When an ankle trainer pushes the toes down, the lower leg tries to swing forward and a strap across its front holds it back. This pad goes between strap and leg.
- Strap: webbing 38 mm wide and 1.5 thick, running across the leg.
- The drive's 32 N m, held 230 mm above the ankle, gives 140 N on the leg.
- It must lie against shins of different widths without a hard edge.
- Both long edges will be bound with 1.5 mm tape, and a cover sewn to that tape holds the pad on the strap.
- Skin contact and sweat; it is washed often.
- 2,000 a year.

On the bare webbing, 140 N over a 112 mm length would press with 140 / (112 × 38) = 33 kPa. A soft pad 5 mm thick spreads the load by only about its own thickness on each side of the strap, to 48 mm, and so brings that down to about 26 kPa over the same length. The rest of its 70 mm width bears next to nothing: it is there to keep the webbing's edges off the shin.

It is foam-backed fabric, 5 mm thick: soft enough to follow the shin without being shaped, and washable. So it stays a flat die-cut piece. Bending it to one radius would suit one leg and stand off the next.

The width also leaves 16 mm on each side of the strap. That is room for a binding and its seam clear of the webbing, which must be free to slide. The corners are rounded to 18 mm, so that none digs in when the strap pulls aslant, and so that the tape can follow the edge without a fold.

CAD program (build123d, mm):

```python
"""Calf pad."""

import math
from build123d import *

WEB_T = 1.5
PAD_L = 112
PAD_W = 70
PAD_T = 5
PAD_R = 18
ARCH, ARCH_R = 65, 45  # angle and radius of the strap over an arched pad; this pad is flat, and they do not shape it


def allowance(angle, radius, t):
    """The flat length of a rolled bend, along the middle of the sheet."""
    return math.radians(abs(angle)) * (radius + t / 2)


def rolled(fold, t, share):
    """Carries the line of a blank that lies a share of the way through one fold to where the fold puts it."""
    at, skew, angle, radius = fold
    onward = Vector(math.cos(math.radians(skew)), -math.sin(math.radians(skew))) * math.copysign(1, at)
    inward, length = Vector(0, 0, math.copysign(1, angle)), allowance(angle, radius, t)
    centre = Vector(at, 0) - onward * (length / 2) + inward * (radius + t / 2)
    return Pos(centre) * Location((0, 0, 0), onward.cross(inward), abs(angle) * share) * Pos(-centre - onward * (length * share))


def fold_up(blank, t, folds):
    """A blank, lying about z = 0, rolled at each fold (place on x, skew, angle up, inside radius). What lies at the origin stays flat."""
    parts, base = [], blank
    for side in (1, -1):
        place, rest = Location(), None
        for fold in sorted((f for f in folds if f[0] * side > 0), key=lambda f: abs(f[0])):
            at, skew, angle, radius = fold
            onward = Vector(math.cos(math.radians(skew)), -math.sin(math.radians(skew))) * side
            start, end = (Plane(Vector(at, 0) + onward * (k * allowance(angle, radius, t) / 2), z_dir=onward) for k in (-1, 1))
            uncut = base if rest is None else rest
            flat, beyond = uncut.split(start, Keep.BOTTOM), uncut.split(end, Keep.TOP)
            if rest is None:
                base = flat
            else:
                parts.append(place * Solid.extrude(Pos(0, 0, -t / 2) * flat, (0, 0, t)))
            first, last = (sorted((Vector(v) for v in face.vertices() if abs(plane.to_local_coords(Vector(v)).Z) < 1e-4), key=lambda p: p.Y) for face, plane in ((flat, start), (beyond, end)))
            sections, steps, up = [], 4 + int(abs(angle) / 20), Vector(0, 0, t / 2)
            for k in range(steps + 1):
                a, b = (first[i] + (last[i] - first[i]) * (k / steps) for i in (0, -1))
                sections.append(rolled(fold, t, k / steps) * Wire.make_polygon([a - up, b - up, b + up, a + up]))
            if all((q - p).cross(onward).length < 1e-4 for p, q in zip(first, last)):
                inward = Vector(0, 0, math.copysign(1, angle))
                parts.append(place * Solid.revolve(Face(sections[0]), abs(angle), Axis(start.origin + inward * (radius + t / 2), onward.cross(inward))))
            else:
                parts.append(place * Solid.make_loft(sections))
            place, rest = place * rolled(fold, t, 1), beyond
        if rest is not None:
            parts.append(place * Solid.extrude(Pos(0, 0, -t / 2) * rest, (0, 0, t)))
    middle = Solid.extrude(Pos(0, 0, -t / 2) * base, (0, 0, t))
    return middle.fuse(*parts, glue=True) if parts else middle


def soft_piece(blank, folds, t):
    with BuildPart() as piece:
        add(fold_up(blank, t, folds))
    return piece.part


PAD_Z = -(WEB_T + PAD_T) / 2
PAD_END = (PAD_L - allowance(ARCH, ARCH_R - PAD_T, PAD_T)) / 2  # straight beyond the arch


def pad_layer(t, z, arched):
    """Middle, length and folds of a layer of a pad that lies z above its strap. The origin is the middle of a flat pad, such as this one, and 1 mm before the arch of an arched one."""
    if not arched:
        return 0, PAD_L, []
    radius = ARCH_R + z + (WEB_T - t) / 2
    arch = allowance(ARCH, radius, t)
    return 1 + arch / 2, arch + 2 * PAD_END, [(1 + arch / 2, 0, -ARCH, radius)]


def pad_blank(arched):
    middle, length, folds = pad_layer(PAD_T, PAD_Z, arched)
    with BuildSketch(mode=Mode.PRIVATE) as blank:
        with Locations((middle, 0)):
            RectangleRounded(length, PAD_W, PAD_R)
    return blank.face(), folds


result = soft_piece(*pad_blank(arched=False), PAD_T)
```
